Holds the light source of an optical encoder over a spinning glass disc, and keeps dust off the disc. Heights run from the encoder board's face (0) to the motor bracket's face (11.5).

- Disc: 20 mm across, from 2.5 to 3.5. Its hub has an 11 mm flange on the disc, from 3.5 to 4.5, and a 9 mm neck that passes toward the bracket.
- Emitter: 3 mm can, 5.2 long, with a 3.8 x 1 rim; axis at 7.8 mm radius, 270°; tip at 4.1.
- The emitter's small board lies at 9.3. Under it, at 12 mm radius, 270°, sits a pin header with a body 4 x 2 and 2 deep. Its two posts, 2 mm apart, reach down into a socket on the encoder board.
- Bracket: bore 31.5, 1.5 deep, and a 1.2 mm hole at 14.9 mm radius, 195°.
- Encoder board: 1.2 mm holes at 14.9 mm radius, 195° and 345°.
- Three M2 screws pass through at 13.3 mm radius: 90°, 205° and 335°.
- A cover leaves 35 mm across.
- About 90 °C; 100,000 a year.

Emitter, disc and receiver must line up through this one piece, so it is moulded whole, in black PBT-GF30 that stops stray light and stays stiff when warm.

It is a ring, 31.3 mm across with a 1.4 mm wall, and a floor from 7.9 to 9.3. A 10 mm hole passes the hub's neck. The emitter drops into a stepped hole, and a collar 2.8 mm deep below the floor keeps it upright. A slot beside it passes the pin header, body and posts.

A plain fit in the bracket would need play. Three small ribs reach 0.04 mm past the bore and crush on entry, which centres the holder in spite of moulding tolerance. One peg on top sets its angle, and two below locate the board. All are 1.16 mm across.

The screw bosses run the full height, so clamping force passes straight from board to bracket. They clear the disc by 1.1 mm.

The part in build123d (millimetres):

```python
"""Optics holder. Origin: the rim that the encoder board lies on. The ring keeps dust from the disc; the floor carries the emitter."""

import math
from build123d import *

COVER_H = 24
LEAD_IN = 0.3
DRAFT = 0.6
SMALL_HOLE = 2.4
NOSE_BORE = 31.5
DECK = 3
HUB_HOLE = 10
Z_DISC = 12
TRACK_R = 7.8
MASK_T = 0.5
MASK_GAP = 0.6
RECEIVER_T = 1.4
Z_OPTICS = Z_DISC - MASK_GAP - MASK_T - RECEIVER_T
HOLDER_H = COVER_H - DECK - Z_OPTICS
HOLDER_D, HOLDER_WALL, HOLDER_FLOOR, HOLDER_BOSS = 31.3, 1.4, 7.9, 4.4
CRUSH_D, CRUSH_H, CRUSH_PRESS, CRUSH_ANGLES = 1.2, 2, 0.08, (30, 150, 270)  # three ribs centre the holder in the bracket's bore
DOWEL_CIRCLE, DOWEL_ANGLES, DOWEL_HOLE, DOWEL_PLAY, DOWEL_L = 29.8, (195, 345), 1.2, 0.04, 1  # two pegs locate the board, a third clocks the holder
OPTICS_CIRCLE = 26.6
OPTICS_ANGLES = (90, 205, 335)
EMITTER_D = 3
EMITTER_RIM = 3.8
EMITTER_RIM_H = 1
EMITTER_PLAY = 0.2
EMITTER_SEAT = 5.6
EMITTER_SEAT_H = 2.8
POST_Y = -12
POST_PITCH = 2


def tan(angle):
    return math.tan(math.radians(angle))


def turn(points, angle):
    """Corners turned about the origin; a corner's radius stays with it."""
    c, s = math.cos(math.radians(angle)), math.sin(math.radians(angle))
    return [(x * c - y * s, x * s + y * c, *rest) for x, y, *rest in points]


def around(diameter, angles):
    return [turn([(diameter / 2, 0)], a)[0] for a in angles]


def outline(corners, plane=Plane.XY):
    """A sketch from corners (x, y) or (x, y, radius)."""
    with BuildSketch(plane) as sketch:
        with BuildLine():
            Polyline(*[c[:2] for c in corners], close=True)
        make_face()
        for x, y, radius in (c for c in corners if len(c) > 2):
            fillet(sketch.vertices().sort_by_distance((x, y, 0))[0], radius)
    return sketch.sketch


def chamfered(points):
    """A path whose corners (x, y, size) are cut off."""
    path = []
    for k, (x, y, *size) in enumerate(points):
        for u, v, *_ in (points[k - 1], points[(k + 1) % len(points)]) if size else ():
            share = size[0] / math.hypot(u - x, v - y)
            path.append((x + (u - x) * share, y + (v - y) * share))
        path += [] if size else [(x, y)]
    return path


def section(points):
    """The half section (radius, z) of a round piece."""
    return outline(chamfered(points), Plane.XZ)


def drafted(sketch, amount, angle=DRAFT):
    """An extrusion whose walls lean in by the draft angle."""
    solids = []
    for face in sketch.faces():
        way = face.normal_at() * math.copysign(1, amount)
        with BuildPart() as part:
            extrude(face, amount)
            draft([f for f in part.faces() if abs(f.normal_at().dot(way)) < 0.5], Plane(face.center(), z_dir=way), angle)
        solids += part.solids()
    return solids


def level(z):
    return Plane.XY.offset(z)


def circles(places, diameter, z):
    with BuildSketch(level(z)) as sketch:
        with Locations(*places):
            Circle(diameter / 2)
    return sketch.sketch


OPTICS_SCREWS = around(OPTICS_CIRCLE, OPTICS_ANGLES)
DOWELS = around(DOWEL_CIRCLE, DOWEL_ANGLES)

outer, inner, lean, top = HOLDER_D / 2, HOLDER_D / 2 - HOLDER_WALL, tan(DRAFT), HOLDER_FLOOR + HOLDER_WALL
pilot = HOLDER_H - CRUSH_H
with BuildPart() as holder:
    revolve(section([(outer - pilot * lean, 0), (outer, pilot), (outer, HOLDER_H), (inner + (HOLDER_H - top) * lean, HOLDER_H), (inner, top), (HUB_HOLE / 2, top),
                     (HUB_HOLE / 2, HOLDER_FLOOR), (inner - 2 * HOLDER_FLOOR * lean, HOLDER_FLOOR), (inner - HOLDER_FLOOR * lean, 0)]), Axis.Z)
    for height in (HOLDER_H - HOLDER_FLOOR, -HOLDER_FLOOR):
        add(drafted(circles(OPTICS_SCREWS, HOLDER_BOSS, HOLDER_FLOOR), height))
    add(drafted(circles([(0, -TRACK_R)], EMITTER_SEAT, HOLDER_FLOOR), -EMITTER_SEAT_H))
    add(drafted(circles(OPTICS_SCREWS, SMALL_HOLE, HOLDER_H), -HOLDER_H), mode=Mode.SUBTRACT)
    with Locations((0, -TRACK_R, top)):
        CounterBoreHole((EMITTER_D + EMITTER_PLAY) / 2, (EMITTER_RIM + EMITTER_PLAY) / 2, EMITTER_RIM_H + EMITTER_PLAY / 2, HOLDER_WALL + EMITTER_SEAT_H)
    with BuildSketch(level(HOLDER_FLOOR)):  # the emitter's header passes here
        with Locations((0, POST_Y)):
            Rectangle(2 * POST_PITCH + EMITTER_PLAY, POST_PITCH + EMITTER_PLAY)
    extrude(amount=HOLDER_WALL, mode=Mode.SUBTRACT)
    extrude(circles(around(NOSE_BORE + CRUSH_PRESS - CRUSH_D, CRUSH_ANGLES), CRUSH_D, HOLDER_H), -CRUSH_H)
    for places, z, length, end in ((DOWELS, 0, -DOWEL_L, 0), (DOWELS[:1], HOLDER_H, DOWEL_L, -1)):
        extrude(circles(places, DOWEL_HOLE - DOWEL_PLAY, z), length)
        chamfer(holder.edges().group_by(Axis.Z)[end], LEAD_IN)

result = holder.part
```
